- Lower half of a parcel box that a drone carries under its belly.
- Goods: up to 170 × 240 × 90 mm; 2.5 kg with the box.
- Lid: slides over it, 199 × 278 mm inside. A rib under the lid reaches 17.1 mm below the lid's top.
- Two strips of 50 mm tape run down the long sides from the lid and carry the whole weight, 25 N.
- A label frame is riveted to the front end wall: two 2 mm rivets, 77 mm apart, 37 mm above the underside.
- With the drone standing, the lid's top is 174 mm over the ground. Keep at least 45 mm clear for grass.
- Should be light and cheap to replace. 25 a year with new aircraft.

Card is light, cheap and easy to replace, and 1.5 mm of it is stiff enough for walls this size. One blank is cut, creased and folded into an open tray.

- Outside it measures 198.8 × 277.8 mm, so it just slides into the lid, and the lid's skirt supports the walls.
- It is 116 mm high. That leaves 100 mm between floor and lid rib for the goods, and 55 mm under the box on the ground.
- The side walls end in 14 mm tabs that turn in behind the end walls and are glued there. Goods pushing outwards press the end walls away from the tabs, so the glue matters at these corners.
- Floor and walls are one sheet, so the load goes from the floor round the crease to the tape, 12.5 N per side, without a seam.
- Two 2.1 mm holes in the front wall take the rivets.

Card softens when wet, so the box suits short trips in light rain only.

CAD program (FreeCAD, mm):

```python
"""Box."""

import FreeCAD as App
import Part
from FreeCAD import Vector

BOTH = (-1, 1)
LID_Z, LID, CARD_T, BOX_Z, GLUE_TAB = 174, (202, 284, 26), 1.5, 55, 14
BOX = (LID[0] - 2 * CARD_T, LID[1] - 4 * CARD_T, LID_Z - CARD_T - BOX_Z)
LABEL_Z = 92
RIVET_X = 38.5


def folded_tray(width, length, height):
    """Card folded up from a floor at z = 0; the side walls' tabs turn in behind the end walls."""
    t, r = CARD_T, 2 * CARD_T
    x, y = width / 2, length / 2

    def trough(span, reach, inset, radius):
        block = Part.makeBox(2 * (span - inset), 2 * reach, height - inset,
                             Vector(inset - span, -reach, inset))
        bends = [e for e in block.Edges
                 if abs(e.CenterOfMass.z - inset) < 1e-6 and abs(e.CenterOfMass.y) < 1e-6]
        return block.makeFillet(radius, bends)

    def channel(span, reach):
        return trough(span, reach, 0, r).cut(trough(span, reach, t, r - t))

    def rounded_block(size_x, size_y, radius):
        block = Part.makeBox(size_x, size_y, height - r - 1,
                             Vector(-size_x / 2, -size_y / 2, r + 1))
        return block.makeFillet(radius, [e for e in block.Edges if e.BoundBox.ZLength > 1])

    sides = channel(x, y - t - r - 0.05)
    ends = channel(y, x - r).rotated(Vector(0, 0, 0), Vector(0, 0, 1), 90)

    tabs = rounded_block(width, length - 2 * t - 0.1, r)
    tabs = tabs.cut(rounded_block(width - 2 * t, length - 4 * t - 0.1, r - t))
    gap = width - 2 * (r + GLUE_TAB)
    tabs = tabs.cut(Part.makeBox(gap, length, height, Vector(-gap / 2, -y, 0)))

    return sides.fuse(ends).fuse(tabs).removeSplitter()


BOX_H = BOX[2] - CARD_T
RIVET_HOLE = 2.1
BOX_PLAN = (BOX[0] - 0.2, BOX[1] - 0.2)

box = folded_tray(*BOX_PLAN, BOX_H)
for s in BOTH:
    box = box.cut(Part.makeCylinder(RIVET_HOLE / 2, BOX[1],
                                    Vector(s * RIVET_X, -BOX[1], LABEL_Z - BOX_Z),
                                    Vector(0, 1, 0)))

result = box
Part.show(result)
```
